Two pivots of a hand-operated clamp need to stand clear of the parts below them. The same piece should serve both. One stands on a flat aluminium plate, the other on the rounded end of a crank arm, 24 mm across. In both places an M6 screw runs down the pivot's axis into a thread in the seat.

On top sits a steel bush with a 14 mm collar, whose underside must be 24 mm above the seat. The clamp's strut or lever turns on that bush. The side force is 420 N and acts up to 41 mm above the seat, because the strut lies above the lever. The post itself does not turn. It must not rock on its seat, and it lives outdoors. 160 are needed each year.

The side force tries to tip the post with 420 N × 41 mm = 17 N m, and only the screw's clamping force resists. A wide foot helps most, so the post takes the full 24 mm of the crank's end.

The foot is hollowed to 16 mm across, 18 mm deep. It then stands on an outer ring instead of a full disc, and the screw needs about 4,000 N to keep the whole ring in contact, where a flat foot would need about 5,400 N. The hollow also takes out weight. Above it, 6 mm of metal remains under the bush's collar, with a 6.4 mm hole for the screw.

Plain 6061 bar is enough, as nothing rubs on the post. It is turned, drilled and parted off, then turned round to face and hollow the foot.

The model, in build123d:

```python
"""Pivot post."""

from build123d import *

LEAD_IN = 0.5
POST_HOLLOW = (16, 18)
POST_D = 24
POST_H = 24
DOWN = (Align.CENTER, Align.CENTER, Align.MAX)
CUT = Mode.SUBTRACT
Z = Vector(0, 0, 1)


def on(origin, normal, x_dir=None):
    """A place on a face: z points out of it."""
    return Location(Plane(origin=origin, x_dir=x_dir, z_dir=normal))


def drilled(d, depth):
    Cylinder(d / 2, depth, align=DOWN, mode=CUT)


def outline(points, plane=Plane.XY):
    """A sketch through corners (x, y) or (x, y, radius)."""
    with BuildSketch(plane) as sketch:
        Polygon(*[p[:2] for p in points], align=None)
        for p in points:
            if len(p) > 2:
                fillet(sketch.vertices().sort_by_distance((*p[:2], 0))[0], p[2])
    return sketch.sketch


def turned(profile, mode=Mode.ADD):
    """Revolves (radius, z) corners about Z."""
    revolve(outline(profile, Plane.XZ), Axis.Z, mode=mode)


def steps(*lands, bore=0, edge=LEAD_IN):
    """The (radius, z) corners of a turned piece from lands (diameter, from, to), with broken ends."""
    points = [p for d, low, high in lands for p in ((d / 2, low), (d / 2, high))]
    (r0, z0), (r1, z1) = points[0], points[-1]
    return [(bore / 2, z0), (r0 - edge, z0), (r0, z0 + edge), *points[1:-1], (r1, z1 - edge), (r1 - edge, z1), (bore / 2, z1)]


POST_PROFILE = steps((POST_D, 0, POST_H), bore=6.4, edge=0.3)

with BuildPart() as post:
    turned(POST_PROFILE)
    with Locations(on((0, 0, 0), -Z)):
        drilled(*POST_HOLLOW)

result = post.part
```
